Three 12 mm rubber-jacketed cables run side by side along the floor of a closed steel tube under a locomotive, and need a holder every 250 to 355 mm; that makes 72 holders a year. Inside, the tube is 90 mm square with 7 mm corner radii, and its 5 mm floor may be drilled. The only way in is a 50 mm round hole in one side wall, centred 45 mm above the floor, through which the holder enters first and the cables are later pressed home by hand. Shocks of 30 g try to lift each cable with about 30 N, vibration never stops, and some damp gets in.

The holder must grip without tools and must not chafe, so it is a snap-in comb cut from 12 mm acetal, which is springy, slippery and indifferent to damp. Laser cutting gives the whole profile without a mould, which 72 a year would not repay.

Each seat is 12 mm round with an 11 mm neck, so the jacket is squeezed by 1 mm as it passes. The mouth flares to 14 mm to guide it. Seats are 16 mm apart, which leaves 4 mm fingers at their middle. Whether the neck holds 30 N needs a pull test.

The comb is 74 mm long, because the floor's flat is 90 − 2 × 7 = 76 mm. It is 20 mm high, level with the access hole's lower edge, so fingers reach the mouths directly. End-on it passes the hole easily. Two M5 threads, 60 mm apart, take screws from below. Tumbling rounds the edges.

The model, in build123d:

```python
"""Cable comb. Stands on its X axis; the cables run along Z."""

from build123d import *

SIDES = (-1, 1)
COMB_PITCH = 16
COMB_SCREW_X = 30
COMB_THREAD = 5
COMB_L, COMB_H, COMB_T, COMB_AXIS, COMB_NECK, COMB_MOUTH, COMB_FLARE = 74, 20, 12, 11, 4, 11, 14  # a cable's jacket snaps through the mouth
CABLE_D = 12
DOWN = (Align.CENTER, Align.CENTER, Align.MAX)
X, Y, Z = Vector(1, 0, 0), Vector(0, 1, 0), Vector(0, 0, 1)


def at(origin, x_dir=X, z_dir=Z):
    return Location(Plane(origin, x_dir, z_dir))


def outline(points):
    """A face through corners (x, y, radius)."""
    with BuildSketch() as sketch:
        Polygon(*[p[:2] for p in points], align=None)
        for x, y, radius in points:
            if radius:
                fillet(sketch.vertices().sort_by_distance((x, y, 0))[0], radius)
    return sketch.sketch


def both_sides(half):
    """The corners of an outline that is symmetric about Y."""
    return half + [(-x, y, r) for x, y, r in reversed(half)]


def hole(d, depth):
    Cylinder(d / 2, depth, align=DOWN, mode=Mode.SUBTRACT)


mouth = both_sides([(COMB_MOUTH / 2, 0, 0), (COMB_MOUTH / 2, COMB_NECK, 0), (COMB_FLARE / 2, COMB_H - COMB_AXIS, 0)])
with BuildPart() as comb:
    with BuildSketch():
        RectangleRounded(COMB_L, COMB_H, 2, align=(Align.CENTER, Align.MIN))
        with Locations((0, COMB_AXIS)), GridLocations(COMB_PITCH, 0, 3, 1):
            Circle(CABLE_D / 2, mode=Mode.SUBTRACT)
            add(outline(mouth), mode=Mode.SUBTRACT)
    extrude(amount=COMB_T)
    with Locations(*[at((side * COMB_SCREW_X, 0, COMB_T / 2), X, -Y) for side in SIDES]):
        hole(COMB_THREAD, COMB_H)

result = comb.part
```
